- Hold the posts of a 2.16 m high safety fence upright on a concrete floor.
- Posts: square aluminium profiles of 60 and 80 mm with a slot in the middle of each side. A nut strip in the slot offers two M8 threads 60 mm apart, at any height.
- Most posts have two of these parts, on opposite sides; corner posts have one, and their panels brace them.
- Floor: one M12 anchor for each part, drilled on site beside the standing post.
- On some posts a sensor's base starts 165 mm above the floor on the same side.
- Load: someone leans on the fence with 500 N, 1.1 m up, at one post.
- Indoor hall with foot traffic.
- 1,440 a year.

The push tips a post with 550 N m. On a 60 mm post one foot is pulled by its anchor, 88 mm from the post's middle. The other foot gives way by bending, so the post tips about its own edge on the floor, 30 mm beyond the middle. The lever is 118 mm, so the anchor takes 550 / 0.118 = 4.7 kN. That bends the pulled angle at the corner with 4,661 x 53 / 933 = 265 MPa. In S235 this would be 13% beyond the yield point of 235 MPa, and the foot would stay bent. So the foot is of S355MC, 10 mm thick, which yields at 355 MPa and takes the same bend. At 8 mm it would be about 420 MPa, beyond that yield point too.

One bent strip does the job: a 90 mm foot and a 155 mm leg, which ends 10 mm below the sensor's base. The strip is 56 mm wide, so it stays within the narrower post and fits both.

The anchor's 13 mm hole lies 58 mm from the post, clear of the bend's 15 mm inside radius. The leg's two 9 mm holes, 70 and 130 mm up, match the nut strip.

At 1,440 a year, laser cutting and a single bend are cheaper than a welded foot. The pieces are tumbled, because shoes and hands meet their edges, then painted.

The part in build123d (millimetres):

```python
"""Post foot."""

import math
from collections import namedtuple
from build123d import *

def plane_x(x, y=0, z=0, way=1):
    return Plane((x, y, z), (0, 1, 0), (way, 0, 0))


def plane_y(y, x=0, z=0, way=1):
    return Plane((x, y, z), (1, 0, 0), (0, way, 0))


def plane_z(z, x=0, y=0, way=1):
    return Plane((x, y, z), (1, 0, 0), (0, 0, way))


Holes = namedtuple("Holes", "on spots d depth thread sink reamed", defaults=(0, None, False))  # thread: tapped length; sink: counterbore (d, depth); reamed: the hole, or the counterbore over a thread, is H7
Facing = namedtuple("Facing", "on d opening long", defaults=(0, 0))  # a faced ring, drawn out along -x by long
Pad = namedtuple("Pad", "on side opening corner")  # a faced square
Bore = namedtuple("Bore", "on d depth floor", defaults=(0,))  # floor: the diameter to which its floor is cut; 0 if it has none
STOCK = 4
LEAD = 1
PITCH = {3: 0.5, 4: 0.7, 5: 0.8, 6: 1, 8: 1.25, 10: 1.5, 12: 1.75, 16: 2, 20: 2.5}
CLEAR = {3: 3.4, 4: 4.5, 5: 5.5, 6: 6.6, 8: 9, 10: 11, 12: 13.5, 16: 17.5, 20: 22}
FOOT_SCREWS = (70, 130)


def outline(points, on=Plane.XY):
    """A sketch through (x, y, corner): a positive corner is a chamfer, a negative one a radius."""
    ends = []
    for before, here, after in zip(points[-1:] + points[:-1], points, points[1:] + points[:1]):
        p, size = Vector(here[:2]), here[2] if len(here) > 2 else 0
        a, b = ((Vector(q[:2]) - p).normalized() for q in (before, after))
        half = math.radians(a.get_angle(b)) / 2
        leg = size if size >= 0 else -size / math.tan(half)
        ends.append((p + a * leg, p + (a + b).normalized() * (size - size / math.sin(half)) if size < 0 else None, p + b * leg))
    with BuildSketch(on) as sketch:
        with BuildLine():
            for (start, crown, end), following in zip(ends, ends[1:] + ends[:1]):
                if crown is not None:
                    ThreePointArc(start, crown, end)
                elif start != end:
                    Line(start, end)
                Line(end, following[0])
        make_face()
    return sketch.sketch


def turned(profile, on=Plane.XY, mode=Mode.ADD):
    half = outline([(d / 2, *rest) for d, *rest in profile], Plane(on.origin, on.x_dir, -on.y_dir))
    revolve(half, Axis(on.origin, on.z_dir), mode=mode)


def disc(d, z0, z1, bore=0, on=Plane.XY, mode=Mode.ADD):
    turned([(bore, z0), (d, z0), (d, z1), (bore, z1)], on, mode)


def oblong(x0, x1, y0, y1, corner=0):
    return [(x0, y0, corner), (x1, y0, corner), (x1, y1, corner), (x0, y1, corner)]


def prism(points, on, height, taper=0, mode=Mode.ADD):
    extrude(outline(points, on), abs(height), dir=on.z_dir * math.copysign(1, height), taper=taper, mode=mode)


def stadium(d, long, on):
    """A circle at the origin, drawn out along -x."""
    with BuildSketch(on) as sketch:
        with Locations((-long / 2, 0)):
            SlotCenterToCenter(long, d)
    return sketch.sketch


def drill_size(holes):
    return round(holes.d - PITCH[holes.d] + 0.001, 1) if holes.thread else holes.d - 0.3 if holes.reamed else holes.d


def cutter(cut):
    """The metal that a machined feature takes away, about its own origin."""
    with BuildPart() as tool:
        if isinstance(cut, Pad):
            prism(oblong(-cut.side / 2, cut.side / 2, -cut.side / 2, cut.side / 2, -cut.corner), Plane.XY, 2 * STOCK)
        elif isinstance(cut, Facing) and cut.long:
            extrude(stadium(cut.d, cut.long, Plane.XY), 2 * STOCK)
        elif isinstance(cut, Facing):
            disc(cut.d, 0, 2 * STOCK)
        elif isinstance(cut, Bore):
            turned([(0, -cut.depth), (cut.d, -cut.depth), (cut.d, -LEAD), (cut.d + 2 * LEAD + 1, 0.5), (0, 0.5)])
        else:
            core, (wide, deep) = drill_size(cut), cut.sink or (cut.d, 0)
            steps = [(cut.d, -cut.thread), (core, -cut.thread)] if cut.thread else [(cut.d, -cut.depth)] * cut.reamed
            mouth = [(0, 3), (wide, 3), (wide, -deep)] if cut.sink else [(0, 1), (wide, 1)]
            hole = [(cut.d, -deep)] * bool(cut.sink) + steps + [(core, -cut.depth), (0, -cut.depth - (0.3 if cut.reamed else 0.18) * core)] if cut.depth else [(0, -deep)]
            turned(mouth + hole)
    return tool.part


def machine(*cuts):
    for cut in cuts:
        tool = cutter(cut)
        add([cut.on.location * Pos(*spot) * tool for spot in getattr(cut, "spots", [(0, 0)])], mode=Mode.SUBTRACT)


Angle = namedtuple("Angle", "width t foot leg foot_holes leg_holes")  # the foot runs along +y and the leg along +z from the outer corner
# Of S355MC: in S235 the foot would stay bent after a push on the fence
POST_FOOT = Angle(56, 10, 90, 155, (13, [(0, 58)]), (CLEAR[8], [(0, z) for z in FOOT_SCREWS]))


def bent_section(t, foot, leg):
    inside = 1.5 * t
    return [(0, 0, -inside - t), (foot, 0), (foot, t), (t, t, -inside), (t, leg), (0, leg)]


angle = POST_FOOT

with BuildPart() as piece:
    prism(bent_section(angle.t, angle.foot, angle.leg), plane_x(-angle.width / 2), angle.width)
    machine(Holes(plane_z(angle.t), angle.foot_holes[1], angle.foot_holes[0], angle.t + 1))
    machine(Holes(plane_y(0, way=-1), angle.leg_holes[1], angle.leg_holes[0], angle.t + 1))

result = piece.part
```
